A drone's two-piece plastic housing needs a support at its nose that also ties its halves together across their seam. The frame plate ends 117 mm ahead of the drone's centre and has M4 holes 110 mm ahead, 45 to each side, where the support is screwed down from above. The housing's inner wall crosses the height of the plate's top about 220 mm ahead of the centre. It rises forward at 37 degrees to the horizontal, and each half is tilted 3.5 degrees, so that the wall forms a shallow vee at the seam. In a hard landing the housing presses down here with 25 N, and it is stiff enough to keep the joint from tilting. Spray mist and rinsing water reach the part. The yearly need is 60.

This part bridges about 100 mm between a flat plate and a sloping, vee-shaped wall. I sinter it in PA12, which gives that wall's exact shape without a tool for 60 pieces.

A pad 2 mm thick and 110 wide follows the wall on both sides of the seam and is glued to it. Its 24 mm of height give about 40 mm of bond up the slope. Two fingers, 20 mm wide and 3 thick, run back from it and lie on the plate, each with a 4.5 mm hole for its M4 screw.

Ribs 16 mm deep stiffen the fingers from below. They stop 5 mm short of the plate's edge, and that plain strip is the weakest section. Each finger takes 12.5 N. As the pad can't tilt, the moment there is at most about 12.5 × 52 = 650 N mm, which over 30 mm³ is 22 MPa, about half of what PA12 bears.

The part in build123d (millimetres):

```python
"""Front bracket. A pad glued across the canopy's seam, with two ribbed fingers that lie on the top plate; end is -1 at the nose.

The origin lies on the ground under the drone's centre, 563 below the plate's top; x runs to the rear, z up."""

import math
from build123d import *

FOOT = (Align.CENTER, Align.CENTER, Align.MIN)
HANG = (Align.CENTER, Align.CENTER, Align.MAX)
CLEAR = {3: 3.4, 4: 4.5, 5: 5.5}  # clearance holes by thread
ARM_Z = 535
PLATE_T, PLATE_GAP = 3, 50
PLATE_HALF = 117
PLATE_HIGH = ARM_Z + PLATE_GAP / 2
DECK_Z = PLATE_HIGH + PLATE_T
SPACER_AT = (110, 45)
SKIN = 2
HEM_Z = 507
DRAFT = 3.5
DRAFT_FROM = 70
CHIN, BELLY = ((-266, 594), (-150, HEM_Z)), ((310, 636), (152, HEM_Z))
FINGER_FROM, FINGER_W, FINGER_T = 103, 20, 3  # the fingers that hold the canopy


def tan(angle):
    return math.tan(math.radians(angle))


def facet(a, b, c, inside):
    """The plane through three corners, looking away from a point inside."""
    normal = (Vector(b) - Vector(a)).cross(Vector(c) - Vector(a))
    return Plane(a, z_dir=normal if normal.dot(Vector(a) - Vector(inside)) > 0 else -normal)


def slope(a, b, inside):
    """A facet square to the XZ plane, through two (x, z) corners."""
    return facet((a[0], 0, a[1]), (b[0], 0, b[1]), (a[0], 1, a[1]), inside)


MIDDLE = (0, 0, 600)


def drafted(plane):
    return Plane(plane.origin - Vector(0, DRAFT_FROM, 0), z_dir=plane.z_dir + Vector(0, -tan(DRAFT), 0))


end = -1

wall, half = drafted(slope(*(CHIN if end < 0 else BELLY), MIDDLE)).offset(-SKIN), SPACER_AT[1] + FINGER_W / 2
with BuildPart() as piece:
    with Locations((end * 220, -half / 2, DECK_Z - 4)):
        Box(100, half, 24)
    split(bisect_by=wall.offset(-2))
    with Locations((end * (FINGER_FROM + 70), -SPACER_AT[1], DECK_Z)):
        Box(140, FINGER_W, FINGER_T, align=FOOT)
    with Locations((end * (PLATE_HALF + 55), -SPACER_AT[1], DECK_Z)):
        Box(100, 2, 16, align=HANG)
    split(bisect_by=wall, keep=Keep.BOTTOM)
    with Locations((end * SPACER_AT[0], -SPACER_AT[1])):
        Hole(CLEAR[4] / 2, 2 * DECK_Z)
    mirror(about=Plane.XZ)

result = piece.part
```
